Design the gear that steers the drive wheel of a driverless forklift: it sits on a gear motor's 25 mm shaft and turns a ring gear of module 4 with 76 teeth, 20 degree pressure angle, 186 mm away. Measured down from the shaft's 30 mm shoulder, the ring's teeth lie between 1 and 24 mm, and a deck bars the way at 58.6 mm; the shaft has a seat for a key 8 mm wide that stands 3 mm proud, and a circlip on it, under the gear, holds the gear up against the shoulder. The torque is 70 N m, with peaks of 101 in both directions, no press force may pass through the motor's bearings, and 200 gears are needed a year.

The centre distance fixes 17 teeth: 4 x (76 + 17) / 2 = 186 mm. The blank is turned, hobbed and case-hardened in 16MnCr5, since a small gear that reverses all day wears first.

The teeth are 25 mm wide, 1 mm more than the ring's at each end, so small height errors don't shorten the contact. The bore is 25.02 mm and slides on by hand, which leaves all the torque to the key.

That key sets the length. At the peak it carries 101 N m / 12.5 mm = 8.1 kN. In a gear only 25 mm long, a 20 mm key has 12 mm of straight flank, which means 224 MPa. A hub 40 mm in diameter and 15 mm long, under the teeth, makes room for a 36 mm key and brings this down to 96 MPa.

The part in FreeCAD (millimetres):

```python
"""Steering pinion, hub down: the teeth begin at z = 0, and the shaft's shoulder bears on the top, at z = 25. Only RING_Z and STEER_PINION_Z count from the floor."""

import math
import FreeCAD as App
import Part
from FreeCAD import Vector


def cos(a):
    return math.cos(math.radians(a))


RING_MODULE = 4
STEER_TEETH = 17
RING_Z = (395, 418)
STEER_PINION_Z = (RING_Z[0] - 1, RING_Z[1] + 1)
STEER_HUB = (40, 15)


def involute(module, teeth, backlash):
    """The outline of a 20 degree spur gear with a tooth on +x."""
    pitch = module * teeth / 2
    base, root, tip = pitch * cos(20), pitch - 1.25 * module, pitch + module
    inv = lambda r: math.sqrt(max(r * r / base ** 2 - 1, 0)) - math.acos(min(base / r, 1))
    half = lambda r: (math.pi * module / 2 - backlash) / (2 * pitch) + inv(pitch) - inv(r)
    polar = lambda r, a: Vector(r * math.cos(a), r * math.sin(a), 0)
    radii = [base + (tip - base) * (k / 4) ** 1.5 for k in range(5)]

    # root fillet: the angle it spans, and the radius where it meets the radial flank
    fillet = 0.46 * module
    span = math.asin(fillet / (root + fillet))
    meet = (root + fillet) * math.cos(span)

    def flank(mid, way):
        """One side of a tooth, from the tip down to the root."""
        a = mid + way * half(base)
        curve = Part.BSplineCurve()
        curve.interpolate([polar(r, mid + way * half(r)) for r in radii])
        centre = polar(root + fillet, a + way * span)
        to_corner = (polar(root, a) - centre).normalize()
        return [
            curve.toShape(),
            Part.LineSegment(polar(base, a), polar(meet, a)).toShape(),
            Part.Arc(polar(meet, a), centre + to_corner * fillet, polar(root, a + way * span)).toShape(),
        ]

    edges = []
    for k in range(teeth):
        mid, step = 2 * math.pi * k / teeth, 2 * math.pi / teeth
        edges += reversed(flank(mid, -1))
        edges.append(Part.Arc(polar(tip, mid - half(tip)), polar(tip, mid), polar(tip, mid + half(tip))).toShape())
        edges += flank(mid, 1)
        end = half(base) + span
        edges.append(Part.Arc(polar(root, mid + end), polar(root, mid + step / 2), polar(root, mid + step - end)).toShape())
    return Part.Face(Part.Wire(edges))


def spur_gear(module, teeth, bore, key, z0, z1, hub):
    """key: its width, and how far the keyway's floor lies from the axis; hub: its diameter, and its length under the teeth."""
    r, low = hub[0] / 2, z0 - hub[1]
    gear = involute(module, teeth, 0.05 * module).translated(Vector(0, 0, z0)).extrude(Vector(0, 0, z1 - z0))
    gear = gear.multiFuse([
        Part.makeCone(r - 1, r, 1, Vector(0, 0, low)),
        Part.makeCylinder(r, z0 - low - 1, Vector(0, 0, low + 1)),
    ]).removeSplitter()
    gear = gear.cut(Part.makeCylinder(bore / 2, z1 - low, Vector(0, 0, low)))
    gear = gear.cut(Part.makeCone(bore / 2 + 0.5, bore / 2, 0.5, Vector(0, 0, low)))
    gear = gear.cut(Part.makeCone(bore / 2, bore / 2 + 0.5, 0.5, Vector(0, 0, z1 - 0.5)))
    gear = gear.cut(Part.makeBox(key[1], key[0], z1 - low, Vector(0, -key[0] / 2, low)))
    return gear.removeSplitter()


STEER_PINION = (RING_MODULE, STEER_TEETH, 25.02, (8, 15.8), 0, STEER_PINION_Z[1] - STEER_PINION_Z[0], STEER_HUB)  # 25 G7, on the gear motor's shaft

result = spur_gear(*STEER_PINION)
Part.show(result)
```
